- Thigh and shin of a small wooden puppet's right leg: 400 segments a year.
- Datum for a segment: its outer joint, hip or ankle, with the knee 76 mm from it.
- 2 mm cords cross the leg from side to side at hip, knee and ankle. At the knee the cord is the hinge pin, knotted on both sides.
- The knee bends backward from straight to 90 degrees and must not bend forward.
- The thigh hangs beside the torso and swings both ways.
- A segment weighs about 15 g; loads are only its own weight and knocks.
- Room: 20 mm square in section, 15 mm beyond each joint.
- Small batches, dry indoor use.

If the knee is a half lap, thigh and shin can be one block turned end for end, so I make a single shape in pine, 18 mm square and 93.8 mm long. Pine is light, and the loads are tiny.

The lap leaves a tongue 8.75 mm thick. Two of them side by side have 0.5 mm of play within the leg's width. The tongue's rear corner is rounded to 9 mm about the knee hole and passes the other block's shoulder, which stands 9.3 mm from the hole. The front corner stays sharp and ends 10.3 mm beyond the hole, so in the hanging leg it meets that shoulder at straight, and the knee stops there.

The hip or ankle end is crowned by 3 mm. Both holes are 3 mm, so the 2 mm cord runs loose and the leg swings freely. At the knee the shin can then hang 1 mm low, which opens the gap at the shoulder from 0.3 to 1.3 mm. With a square end 9 mm from the knee hole, the knee would bend about 9 degrees forward before it stopped, where none is allowed. A 2 mm knee hole would grip the cord, and the 0.3 mm gap would still allow about 2 degrees. So the front half of the tongue's end slopes out by 1.3 mm, to 10.3 mm from the knee hole at the corner. In the straight, hanging leg the corner rests on the other block's shoulder, and it turns away from it as the knee bends backward. An error of 0.1 mm at the corner shifts the stop by about 0.6 degrees. A step across the whole front half, 0.1 mm too long, would hold the knee bent by about 8. Long edges are rounded to 1.5 mm.

The part in build123d (millimetres):

```python
"""Right leg block. Thigh and shin are the same block, end for end."""

from build123d import *

EDGE_R = 1.5  # rounded edges
CORD_D, CORD_HOLE = 2, 3
LEG_W, LEG_L, LEG_END, LEG_CROWN = 18, 76, 7.5, 3  # LEG_L from hole to hole
LAP_PLAY, KNEE_GAP = 0.5, 0.3


def leg_profile():
    """Crowned at hip or ankle. At the knee the rear corner is round, and the longer front corner stops the leg at straight."""
    half = LEG_W / 2
    stop = half + KNEE_GAP + CORD_HOLE - CORD_D  # reaches the shoulder when the shin hangs low on its cord
    with BuildSketch() as profile:
        with BuildLine():
            ThreePointArc((half, LEG_END - LEG_CROWN), (0, LEG_END), (-half, LEG_END - LEG_CROWN))
            Line((-half, LEG_END - LEG_CROWN), (-half, -LEG_L))
            CenterArc((0, -LEG_L), half, 180, 90)
            Polyline((0, -LEG_L - half), (half, -LEG_L - stop), (half, LEG_END - LEG_CROWN))
        make_face()
    return profile.sketch


LAP_SHOULDER = LEG_W / 2 + KNEE_GAP - LEG_L

with BuildPart() as leg:
    with BuildSketch(Plane.XY.offset(LEG_END)):
        RectangleRounded(LEG_W, LEG_W, EDGE_R)
    extrude(amount=-LEG_END - LEG_L - LEG_W)
    extrude(Plane.XZ * leg_profile(), amount=LEG_W, both=True, mode=Mode.INTERSECT)
    with Locations((0, LAP_PLAY / 2, LAP_SHOULDER)):
        Box(2 * LEG_W, LEG_W, 2 * LEG_W, align=(Align.CENTER, Align.MAX, Align.MAX), mode=Mode.SUBTRACT)
    with Locations(Plane.XZ):
        with Locations((0, 0), (0, -LEG_L)):
            Hole(CORD_HOLE / 2)

result = leg.part
```
